When the crew bring our 45 kg catamaran model alongside by hand, the flat front of its foredeck touches the dock first. That front needs protection.

- The front is a flat upright face across both bows. The structure behind it extends from 352 to 400 mm above the keel, and up to 404 mm over the outer 36 mm at each end, where the bulwarks begin. At the bows it also reaches lower: their stems are flat down to 290 mm.
- At each end a 3 mm thick rubbing strip comes round the side of the bow. Its outer face is 275 mm from the centre plane, and its end must not be left exposed.
- Touches are slow, but repeated and often off-centre.
- Fresh water, indoor light, epoxy-sheathed wood behind, left unpainted there.
- It should be replaceable without touching the structure.
- Two boats are built each year.

Repeated slow touches call for something soft that recovers, so this is EPDM rubber, which stands water well. The face behind is flat, so a plain strip cut from sheet by laser is enough; a moulded section would need a tool for two pieces a year.

The strip is 550 mm long, which takes it out to the side strips' outer faces and covers their ends. At 50 mm high, from 353 to 403 mm above the keel, it covers nearly the whole edge of the foredeck: 1 mm stays bare below in the middle, and 1 mm above at the raised ends. Between these the rubber stands 3 mm above the deck. The flat stems of the bows stay bare from 353 down to 290 mm. A dock that reaches above 353 mm meets the rubber first, but a lower one, less than 263 mm above the water at her draught of 90 mm, can strike the stems. For such a dock they need pads of their own, cut from the same sheet. The 8 mm thickness puts the rubber clearly ahead of the wood, so an off-centre touch still lands on it. Corners have a 3 mm radius so they don't catch and start to peel.

It has no holes. It is stuck on flat, and a worn one can be peeled off and replaced.

The model, in OpenSCAD:

```openscad
// Bow fender, drawn lying flat: x runs across the boat, y up and z aft.
//
// The origin is the middle of its front face, on the boat's centre plane and 378 mm above the keel.

$fn = 96;

HULL_Y = 235;  // centre plane of each hull
HALF = 125;  // half breadth of a hull at the knuckle
SHOULDER_X = 690;  // the deck edge turns in from here, on this radius
PLAN_R = 2750;
STRAKE_T = 3;
FENDER_T = 8;
FENDER_Z = [353, 403];
CORNER_R = 3;

// Half breadth of one hull at the knuckle and above it.
function deck_half(x) =
    HALF - PLAN_R + sqrt(pow(PLAN_R, 2) - pow(max(SHOULDER_X - x, 0), 2));

module rounded_rectangle(size, r) {
    offset(r = r)
        square([size[0] - 2 * r, size[1] - 2 * r], center = true);
}

linear_extrude(height = FENDER_T)
    rounded_rectangle(
        [2 * (HULL_Y + deck_half(0) + STRAKE_T), FENDER_Z[1] - FENDER_Z[0]],
        CORNER_R
    );
```
